This is the housing in which the elbow's ball screw turns, and by which the whole drive swings. The datum is the swing axis, with the screw upright through it.

A paired thrust bearing, 62 mm outside and 36.5 long, sits from 47.5 to 84 up, under a 75 mm square cap held by four M6 on a 56 mm square. It needs grease from the front. A floating bearing, 47 by 14, has its upper face 32 below the axis and reaches 3 mm into the belt case, whose top is 43 below and which hangs here by four M8, 58 apart from front to back and 30 across.

A fixed fork, 52 wide and 44 high, comes in from behind, straddles the screw and carries the drive on two pins with roots 30 mm in diameter and 11 long. The middles of the fork's bushes lie 19.5 each side of the screw's axis. The drive nods about 7°. All of it must slip into a square tube, 76 inside, fixed from the front by two M4, 56 apart and 44 above the axis. Thrust is 15.5 kN at peak, both ways. 30 a year.

The tube allows 76 mm, so the stem is 75 mm square. I start from 80 mm square S355 bar, sawn to 130 mm and milled all round to 75 mm square and 126.7 long, with the long edges rounded to 4 mm. Rolled 75 mm bar can be 1 mm oversize, and would then jam in the tube.

The fork has to pass right through, so a way 63 high and 52.4 wide is milled from front and back. The height leaves room for the nodding, and the width leaves 0.2 mm each side. What remains are two walls of 11.3 mm, which hold the pins' roots. Across the pin holes they carry 15,500 / (2 × 11.3 × 45) = 15 MPa. Each pin's 7,750 N also acts at the middle of its bush, 12.35 mm inside the wall's middle, and so bends the wall. Even if the wall above the pin took all of that, it would add 7,750 × 12.35 / (45 × 11.3² / 6) = 100 MPa. Together that is 115 MPa, about a third of the 325 MPa at which S355 this thick yields. Both 30 mm seats are bored in one pass, so that the pins lie in line.

The thrust bearing's seat is 36.2 deep. The bearing stands 0.3 proud, and the cap clamps it instead of the housing. The lower seat leaves 0.5 of end room, since that bearing must float. An M6 hole in front feeds grease between the thrust bearing's cups, and two M4 threads hold the tube.

CAD program (CadQuery, mm):

```python
"""Elbow stem. The origin is on the screw's axis, 20 above the swing axis; z points up, and the front is at -x."""

import cadquery as cq


def corners_of(x, y):
    return [(x, y), (-x, y), (-x, -y), (x, -y)]


PITCH = {3: 0.5, 4: 0.7, 5: 0.8, 6: 1, 8: 1.25, 10: 1.5, 12: 1.75, 16: 2}
TAP_DRILL = {3: 2.5, 4: 3.3, 5: 4.2, 6: 5, 8: 6.8, 10: 8.5, 12: 10.2, 16: 14}
LEAD_IN = 0.5
NIPPLE_THREAD = 6
THRUST_BEARING = (25, 62, 36.5)  # two steep tapered rollers, face to face, each 38 kN with Y 0.72: 1600 million turns under the 5.7 kN of the full load
SHAFT_BEARING = (20, 47, 14)
THRUST_ABUTMENT = (32, 53)
BEARING_FLOAT = 0.5  # each way, for the ball screw's plain end
CASE_TOP = -63
STEM_SIDE = 75
STEM_TOP = 124
STEM_FACE = STEM_TOP - 0.3  # the thrust bearing stands proud of it, so that the cap clamps the bearing
STEM_CAP_SCREWS = corners_of(28, 28)
BEARING_PROUD = 3
STEM_CORNER = 4
STEM_TUBE_SCREWS = [(24, 28), (24, -28)]
ELBOW_RISE, ELBOW_SHORT = 20, 60  # how far the swing axis lies under the origin, and the thrust bearing's upper face under STEM_TOP
FORK_WIDTH = 52
FORK_WAY = (63, FORK_WIDTH + 0.4, 6)
FORK_WAY_Z = -16.5
FORK_PIN_ROOT = (30, 11)


def bore(work, d, depth, points=((0, 0),)):
    return work.pushPoints(points).hole(d, depth)


def seat(work, d, depth):
    """A bore with a lead-in."""
    return work.pushPoints([(0, 0)]).cskHole(d, d + 2 * LEAD_IN, 90, depth)


def tapped(work, m, depth, points):
    """A blind thread, with the tap drill three pitches deeper."""
    work = bore(work, m, depth, points)
    return bore(work, TAP_DRILL[m], depth + 3 * PITCH[m], points)


ELBOW_STEM_FACE, ELBOW_STEM_BOLTS = STEM_FACE - ELBOW_SHORT, corners_of(29, 15)
ELBOW_NIPPLE = (STEM_TOP - ELBOW_SHORT - THRUST_BEARING[2] / 2, 0)  # it feeds the ring between the two cups

# the faces, seen from outside; on the front, x runs up
STEM_FRONT = cq.Workplane(cq.Plane((-STEM_SIDE / 2, 0, 0), (0, 0, 1), (-1, 0, 0)))
TOP = cq.Workplane("XY", origin=(0, 0, ELBOW_STEM_FACE))
BOTTOM = cq.Workplane(cq.Plane((0, 0, CASE_TOP), (1, 0, 0), (0, 0, -1)))
FORK_PINS = [
    cq.Workplane(cq.Plane((0, side * STEM_SIDE / 2, -ELBOW_RISE), (1, 0, 0), (0, side, 0)))
    for side in (-1, 1)
]

stem = (
    cq.Workplane("XY", origin=(0, 0, CASE_TOP))
    .rect(STEM_SIDE, STEM_SIDE)
    .extrude(ELBOW_STEM_FACE - CASE_TOP)
    .edges("|Z")
    .fillet(STEM_CORNER)
)
fork_way = (
    STEM_FRONT.center(FORK_WAY_Z, 0)
    .rect(FORK_WAY[0], FORK_WAY[1])
    .extrude(-STEM_SIDE)
    .edges("|X")
    .fillet(FORK_WAY[2])
)
stem = stem.cut(fork_way)

stem = stem.copyWorkplane(TOP)
stem = seat(stem, THRUST_BEARING[1], THRUST_BEARING[2] + STEM_FACE - STEM_TOP)
stem = bore(stem, THRUST_ABUTMENT[1], ELBOW_STEM_FACE - FORK_WAY_Z - FORK_WAY[0] / 2 + 1)
stem = tapped(stem, 6, 14, STEM_CAP_SCREWS)

stem = stem.copyWorkplane(BOTTOM)
stem = seat(stem, SHAFT_BEARING[1], SHAFT_BEARING[2] - BEARING_PROUD + BEARING_FLOAT)
stem = bore(stem, 38, FORK_WAY_Z - CASE_TOP)
stem = bore(stem, 8, FORK_WAY_Z - CASE_TOP, ELBOW_STEM_BOLTS)

for pin in FORK_PINS:
    stem = seat(stem.copyWorkplane(pin), FORK_PIN_ROOT[0], STEM_SIDE / 2)

stem = stem.copyWorkplane(STEM_FRONT)
stem = tapped(stem, 4, 10, STEM_TUBE_SCREWS)
stem = bore(stem, NIPPLE_THREAD, 8, [ELBOW_NIPPLE])

result = stem
```
